An orbital shaker's three cranks and its motor stand on this base, which is also the ballast. Millimetres; x = y = 0 at the orbit's centre, z from the underside.

- Ballast: 4.5 to 6 kg.
- Spindles at (±48, -32) and (0, 64): each has two bearings, 28 outside, in a stack 19 high, held against lift. Up to 70 N turns with each crank, 46 above the underside.
- Pulleys, 75.2 across, turn above z 27 on the spindles.
- Motor, 45 across, hangs at (0, -132.5) from z 22.5 to 0.5 and slides 4 rearward and 12 forward. Its plate rests at z 22.5, with M4 screws at (±38, -132.5).
- M4 screws from below: (±82; 80, 10, -60, -130).
- Earth lugs, M4: (-68, 81), (-79, 62). Cable clips, M4: (84; 68, -2, -105), (-84, 38).
- Room: 187 wide, y -160 to 100.
- 3,000 a year.

Ballast and bearing seats in one piece suit grey iron: it is heavy, cheap to cast and bores well. A plate of 184 x 242 x 18 mm with three raised wells comes to about 5.2 kg.

It is sand cast with 2° of draft, wells down, so that sprue and riser are sawn off the flat underside, which is machined anyway.

The wells are 40 mm across at the top, 6 mm round the bearings, and end at z 25.5, 1.5 mm below the pulleys. Each bore has a ledge 3 mm up and a circlip groove above the stack, which hold the bearings both ways. The load turns against the outer rings, so the bores are K7. All three are bored in one set-up, because their spacing must match the plate that joins the cranks.

A notch 54 mm wide lets the motor hang and slide. Pads at z 22.5 carry its plate and the earth lugs.

CAD program (build123d, mm):

```python
"""Drive base."""

from math import radians, tan
from build123d import *

UP = (Align.CENTER, Align.CENTER, Align.MIN)
DOWN = (Align.CENTER, Align.CENTER, Align.MAX)
FLIP = Rot(180, 0, 0)
DRAFT = 1
M4_CORE = 3.3
THREAD_L = 10
DRILLED_L = 13
CRANKS = [(-48, -32), (48, -32), (0, 64)]
BASE_W = 184
BASE_REAR = 92
BASE_FRONT = -150
BASE_T = 18
CAST_DRAFT = 2
BASE_SCREWS = [(x, y) for x in (-82, 82) for y in (80, 10, -60, -130)]
MAIN_BEARING = (12, 17.1, 28, 8)
WELL_BORE = MAIN_BEARING[2] - 0.005
WELL_D, WELL_H, WELL_HOLE, LEDGE_H, LEAD_IN = 40, 25.5, 24, 3, 0.5
SPACER_H = 3
BEARING_STACK = 2 * MAIN_BEARING[3] + SPACER_H
BORE_GROOVE = (29.4, 1.3)
MOTOR_AT = (0, -132.5)
NOTCH_W, NOTCH_Y, MOTOR_PAD_H, MOTOR_SLOT_X = 54, -116, 22.5, 38
MOTOR_SCREWS = [(s * MOTOR_SLOT_X, MOTOR_AT[1]) for s in (-1, 1)]
EARTH_PADS = [(-68, 81), (-79, 62)]
SUPPLY_CLIPS = [(84, 68), (84, -2), (84, -105)]
BOND_CLIP = (-84, 38)


def at(places, z, turn=Rot()):
    return [Pos(x, y, z) * turn for x, y in places]


def pin(d, h, draft=DRAFT, align=UP, mode=Mode.ADD):
    """A drafted round boss or hole that is d across at its free end."""
    radii = (d / 2 + h * tan(radians(draft)), d / 2)
    return Cone(*(radii if align == UP else radii[::-1]), h, align=align, mode=mode)


def blind_m4():
    """Cuts a blind M4 thread, and the tap drill's hole below it."""
    Hole(2, THREAD_L)
    Hole(M4_CORE / 2, DRILLED_L)


def base_casting(stock=0):
    """The drive base before it is machined."""
    with BuildPart() as casting:
        with BuildSketch() as plan:
            with Locations((0, BASE_FRONT)):
                Rectangle(BASE_W, BASE_REAR - BASE_FRONT, align=(Align.CENTER, Align.MIN))
            with Locations((0, BASE_FRONT)):
                SlotOverall(2 * (NOTCH_Y - BASE_FRONT) + NOTCH_W, NOTCH_W, rotation=90, mode=Mode.SUBTRACT)  # for the motor
            fillet(plan.vertices().filter_by(lambda v: v.Y != NOTCH_Y), 6)
        foot = plan.sketch.face()
        extrude(amount=BASE_T, taper=CAST_DRAFT)
        if stock:
            extrude(foot, amount=-stock, taper=-CAST_DRAFT)
        with Locations((0, 0, BASE_T)):
            with Locations(CRANKS):
                pin(WELL_D - 2 * stock * tan(radians(CAST_DRAFT)), WELL_H + stock - BASE_T, CAST_DRAFT)
            with Locations(MOTOR_SCREWS + EARTH_PADS):
                pin(13 - 2 * stock * tan(radians(CAST_DRAFT)), MOTOR_PAD_H + stock - BASE_T, CAST_DRAFT)
        deck = casting.faces().filter_by(Axis.Z).filter_by_position(Axis.Z, BASE_T - 0.1, BASE_T + 0.1)[0]
        fillet(deck.inner_wires().edges(), 3)
    return casting.part


with BuildPart() as base:
    add(base_casting())
    with Locations([(x, y, WELL_H) for x, y in CRANKS]):
        CounterBoreHole(WELL_HOLE / 2, WELL_BORE / 2, WELL_H - LEDGE_H)
        pin(WELL_BORE, LEAD_IN, 45, DOWN, Mode.SUBTRACT)
    with Locations([(x, y, LEDGE_H + BEARING_STACK) for x, y in CRANKS]):
        Cylinder(BORE_GROOVE[0] / 2, BORE_GROOVE[1], align=UP, mode=Mode.SUBTRACT)
    with Locations(at(BASE_SCREWS, 0, FLIP) + at(MOTOR_SCREWS + EARTH_PADS, MOTOR_PAD_H) + at(SUPPLY_CLIPS + [BOND_CLIP], BASE_T)):
        blind_m4()

result = base.part
```
